Two equal bars keep the hanging end of a pantograph arm moving parallel. Design one bar to serve in both places; that makes 400 a year.

From the axis of the first pivot:
- At 0 is a steel drum, 20.5 mm in diameter and 14.6 mm long, with a 10 mm bore for bushes. The bar enters its side radially and must stay out of the bore. The drum will be drilled to suit.
- At 140 mm is the second pivot, held in a fork of 2 mm steel sheet. The outer face of the fork's web is 15.5 mm short of that pivot. The web will be holed to suit. Behind it, nothing may stand more than 3 mm above the outer face, because a drum turns there.

The upper bar is the worse loaded: 50 N downward at the far pivot, and 3 N m of twist from a sideways push. Both joints are permanent and must not turn.

The bar is a cantilever from the drum. At its face the bending is 50 × 130 = 6.5 N m, which on 8 mm bar gives 130 MPa. C45 bright bar of that size takes it and needs turning only at the ends. An 8 mm hole also leaves over 3 mm of the drum's length on each side.

The drum end goes in at full diameter and stops 5.2 mm from the axis, just outside the bore. A 0.5 mm chamfer leads it in. From there to the fork's web is 140 − 5.2 − 15.5 = 119.3 mm.

The far end steps down to a pilot 6 mm in diameter and 2.5 mm long. It centres the web, which seats square on the shoulder, and stands only 0.5 mm proud inside the fork. Both joints are silver brazed. Over the web's 2 mm, the pilot's braze alone would carry the 3 N m at 3,000/(2π × 3² × 2) = 27 MPa.

The model, in CadQuery:

```python
"""Long rod, along z: its drum end is at z = 0, 5.2 mm from the first pivot's axis."""

import cadquery as cq

EDGE = 0.3  # broken edges and lead-ins
LEAD = 0.5  # lead-in of brazed and threaded ends
CLEVIS_PIN = 15.5  # from the web's outer face to the second pivot
PILOT_D = 6
PILOT_H = 2.5
HUB_SEAT = 5.2  # from the axis to a rod's end in the hub's cross hole
ROD_D = 8
BC = 140
LONG_ROD_L = BC - HUB_SEAT - CLEVIS_PIN


def socket_end(d, floor):
    """Half section of an end that is brazed into a hub's cross hole, from its middle outward."""
    return [(0, floor), (d / 2 - LEAD, floor), (d / 2, floor + LEAD)]


def pilot_end(d, shoulder):
    """Half section of a pilot for a clevis, from the shoulder to its middle."""
    r, top = d / 2, shoulder + PILOT_H
    return [(r, shoulder), (r, top - EDGE), (r - EDGE, top), (0, top)]


length = LONG_ROD_L

result = (
    cq.Workplane("XZ")
    .polyline([*socket_end(ROD_D, 0), (ROD_D / 2, length), *pilot_end(PILOT_D, length)])
    .close()
    .revolve(360, (0, 0, 0), (0, 1, 0))
)
```
